This gear takes the drive of a small motor round a right angle and passes it on. It turns freely on a fixed 2 mm steel pin. Heights count from the motor's axis, which meets the pin's axis at right angles.

Input: an 8-tooth pinion, module 0.5, tip circle 5.2 mm, lying between 4.15 and 9.15 mm from the pin's axis. The ratio is 3.25:1.

Output: 4:1 into a 36-tooth wheel of module 0.5 with profile shift -0.35. Its axis is 11.25 mm away, it lies between heights -1 and +1 mm, and it overlaps this gear in plan.

A boss supports the gear from below at -4.25 mm, and another gear on the same pin starts at +2.9 mm. The housing wall is 9.9 mm from the pin, and a fixed boss round the next axis comes within 7.4 mm of it.

Speed 3,000 rpm, greased; 5.3 mN m when the motor stalls. Quantity: 10,000 a year.

Both ratios fix the teeth: 8 x 3.25 = 26 on the crown and 36 / 4 = 9 on the pinion. The 9 and 36 teeth fit the 11.25 mm spacing with no net shift, so the pinion gets +0.35. Its root circle is then 3.6 mm, which leaves a wall of 0.7 mm round the 2.15 mm bore.

The crown's teeth sit between 6 and 7 mm radius. At the mean of 6.5 mm their pitch matches module 0.5. The face is only 1 mm wide because the pitch grows with the radius, and the teeth thicken outward with it.

They rise from -2.8 to -1.6 mm, so they mesh 1.0 mm deep and pass 0.6 mm under the 36-tooth wheel. With so little depth, the play on the boss is held to 0.05 mm; the tooth force pushes the gear that way.

One acetal moulding runs well on the steel pin.

The part in build123d (millimetres):

```python
"""Crown gear."""

from math import acos, cos, pi, radians, sin, tan
from build123d import *

PIN_D = 2
RUN = 0.15
MODULE, PRESSURE_ANGLE, BACKLASH = 0.5, 20, 0.1
CROWN_TEETH, CROWN_D, CROWN_FACE, CROWN_BACK, CROWN_ROOT, CROWN_TIP = 26, 14, 1, -4.2, -2.8, -1.6
CROWN_TOOTH_IN, CROWN_TOOTH_OUT = (0.9, 0.25), (1.2, 0.3)  # thickness at root and tip
CROWN_PINION = (9, 0.35, 5.6, CROWN_ROOT, 2.8)
UP = (Align.CENTER, Align.CENTER, Align.MIN)


def outline(corners, plane=Plane.XY):
    """A closed outline through (x, y) or (x, y, radius)."""
    with BuildSketch() as shape:
        with BuildLine():
            Polyline(*[corner[:2] for corner in corners], close=True)
        make_face()
        for x, y, *radius in corners:
            if radius:
                fillet(shape.vertices().sort_by_distance((x, y, 0))[0], radius[0])
    return plane * shape.sketch


def teeth(gear):
    """An involute wheel's section on its lower face, with a tooth on +x."""
    count, shift, tip_d, low, _ = gear
    alpha = radians(PRESSURE_ANGLE)
    pitch_r = MODULE * count / 2
    base_r, root_r, tip_r = pitch_r * cos(alpha), pitch_r + MODULE * (shift - 1.25), tip_d / 2
    thickness = MODULE * (pi / 2 + 2 * shift * tan(alpha)) - BACKLASH / 2

    def flank(tooth, side, radius):
        roll = acos(min(1, base_r / radius))
        angle = 2 * pi * tooth / count + side * (thickness / (2 * pitch_r) + tan(alpha) - alpha - tan(roll) + roll)
        return radius * cos(angle), radius * sin(angle)

    radii = (root_r, (root_r + tip_r) / 2, tip_r)
    edges = []
    for k in range(count):
        edges += [
            Edge.make_three_point_arc(*[flank(k, -1, r) for r in radii]),
            Edge.make_line(flank(k, -1, tip_r), flank(k, 1, tip_r)),
            Edge.make_three_point_arc(*[flank(k, 1, r) for r in radii[::-1]]),
            Edge.make_line(flank(k, 1, root_r), flank(k + 1, -1, root_r)),
        ]
    return Plane.XY.offset(low) * Face(Wire(edges))


def face_width(gear):
    return gear[4] - gear[3]


ends = ((CROWN_D / 2 - CROWN_FACE, CROWN_TOOTH_IN), (CROWN_D / 2, CROWN_TOOTH_OUT))
with BuildPart() as tooth:
    loft([outline([(-root / 2, CROWN_ROOT), (root / 2, CROWN_ROOT), (tip / 2, CROWN_TIP), (-tip / 2, CROWN_TIP)], Plane.YZ.offset(r)) for r, (root, tip) in ends])
with BuildPart() as crown:
    with Locations((0, 0, CROWN_BACK)):
        Cylinder(CROWN_D / 2 + 0.05, CROWN_ROOT - CROWN_BACK, align=UP)
    with PolarLocations(0, CROWN_TEETH):
        add(tooth.part)
    extrude(teeth(CROWN_PINION), amount=face_width(CROWN_PINION))
    Hole((PIN_D + RUN) / 2)

result = crown.part
```
